- Upright for the right rear corner of a compressor cabinet. It carries a side rail with the electrical chassis and holds two covers. 2,000 a year, indoors.
- Datum: where deck, rear plane and right side plane meet. Sizes in mm forward, inward and up.
- Deck: M4 threads 24 and 42 forward, 21.1 inward.
- Rail: rests on the post at 418.5 up. Its M4 screw comes down 20 forward, 21.1 inward.
- Rear cover: M4 screws 17.1 inward, 19 and 404 up.
- Side panel: M4 screws 18 forward, 58 and 358 up.
- No hand reaches behind the post once the covers are on.
- A vessel is drawn out rearward past the post. It comes within 45.9 of the side plane.
- Load: 334 N on the roof, 73% of it on this corner, plus an estimated 112 N of electrics and sheet: about 355 N down.

This post has to carry 355 N and leave the vessel's way free. I cut it by laser from 1.52 mm DC01 sheet, bend it on the brake and powder coat it, so it needs no tool of its own.

The rear face is 36.1 mm wide, which leaves 9.8 mm beside the vessel. As a flat strip with hinged ends it would buckle at π² × 210,000 × 10.6 / 418² = 126 N. A 34 mm flange along the side panel therefore makes it an angle, and gives that panel its screws.

The foot runs 50 mm forward to take both deck screws, which keep the post from turning. A 28 mm flange at the top carries the rail. Both end short of the side flange, so that the bends don't meet at the corners.

The rail's screw and the four cover screws go into clinch nuts, as nobody can hold a loose nut behind them.

The model, in OpenSCAD:

```openscad
// Rear post, in the cabinet's axes: x runs rearward, y to the right as seen from behind, z up.
// The brief's datum lies at [STRIP_X, FRAME_Y, DECK_Z].

$fn = 96;

DECK_Z = 95;
CHASSIS_Z = 515;
FRAME_T = 1.52;
SKIN_T = 0.91;
RELIEF = 3.5;  // between two flanges of the frame's sheet
SIDE_Y = 245;
STRIP_X = 266;
FRAME_Y = SIDE_Y - SKIN_T;
POST_TOP = CHASSIS_Z - FRAME_T;
POST_FLANGE = 28;
POST_FOOT = 50;
POST_SIDE = 34;
POST_EDGE_Y = 208;
RAIL_SCREW_Y = 223;
CLINCH = 5.4;  // shank of an M4 clinch nut
CLEAR = 4.8;   // clearance for an M4 screw
SIDE_SCREW_X = 248;
SIDE_SCREW_Z = [153, 453];
REAR_SCREW_Y = 227;
REAR_SCREW_Z = [114, 499];
POST_SCREW_X = 246;
FOOT_SCREW_X = [8, 26];  // from the foot's edge

// Bends have an inside radius of one thickness.
BEND_IN = FRAME_T;
BEND_OUT = 2 * FRAME_T;

function arc(centre, r, from, to, steps = $fn / 4) =
    [for (i = [0:steps])
        let (a = from + (to - from) * i / steps)
        centre + r * [cos(a), sin(a)]];

// The face with its foot and top flange, drawn in x and z.
module face_section() {
    low = [STRIP_X - BEND_OUT, DECK_Z + BEND_OUT];
    high = [STRIP_X - BEND_OUT, POST_TOP - BEND_OUT];
    polygon(concat(
        [[STRIP_X - POST_FOOT, DECK_Z]],
        arc(low, BEND_OUT, -90, 0),
        arc(high, BEND_OUT, 0, 90),
        [[STRIP_X - POST_FLANGE, POST_TOP],
         [STRIP_X - POST_FLANGE, POST_TOP - FRAME_T]],
        arc(high, BEND_IN, 90, 0),
        arc(low, BEND_IN, 0, -90),
        [[STRIP_X - POST_FOOT, DECK_Z + FRAME_T]]
    ));
}

// The face with its flange along the side panel, drawn in x and y.
module side_section() {
    corner = [STRIP_X - BEND_OUT, FRAME_Y - BEND_OUT];
    polygon(concat(
        [[STRIP_X, POST_EDGE_Y]],
        arc(corner, BEND_OUT, 0, 90),
        [[STRIP_X - POST_SIDE, FRAME_Y],
         [STRIP_X - POST_SIDE, FRAME_Y - FRAME_T]],
        arc(corner, BEND_IN, 90, 0),
        [[STRIP_X - FRAME_T, POST_EDGE_Y]]
    ));
}

// A rear upright: its face, a foot, a top flange and a flange along the side panel.
module upright() {
    translate([0, FRAME_Y - RELIEF, 0])
        rotate([90, 0, 0])
            linear_extrude(FRAME_Y - RELIEF - POST_EDGE_Y)
                face_section();
    translate([0, 0, DECK_Z + RELIEF])
        linear_extrude(POST_TOP - DECK_Z - 2 * RELIEF)
            side_section();
}

module drill(d) {
    cylinder(d = d, h = 10, center = true);
}

module nut_holes() {
    // rail rear
    translate([POST_SCREW_X, RAIL_SCREW_Y, POST_TOP])
        drill(CLINCH);
    // sides
    for (z = SIDE_SCREW_Z)
        translate([SIDE_SCREW_X, FRAME_Y, z])
            rotate([90, 0, 0])
                drill(CLINCH);
    // rear panel
    for (z = REAR_SCREW_Z)
        translate([STRIP_X, REAR_SCREW_Y, z])
            rotate([0, 90, 0])
                drill(CLINCH);
}

module screw_holes() {
    // post foot
    for (x = FOOT_SCREW_X)
        translate([STRIP_X - POST_FOOT + x, RAIL_SCREW_Y, DECK_Z])
            drill(CLEAR);
}

difference() {
    upright();
    nut_holes();
    screw_holes();
}
```
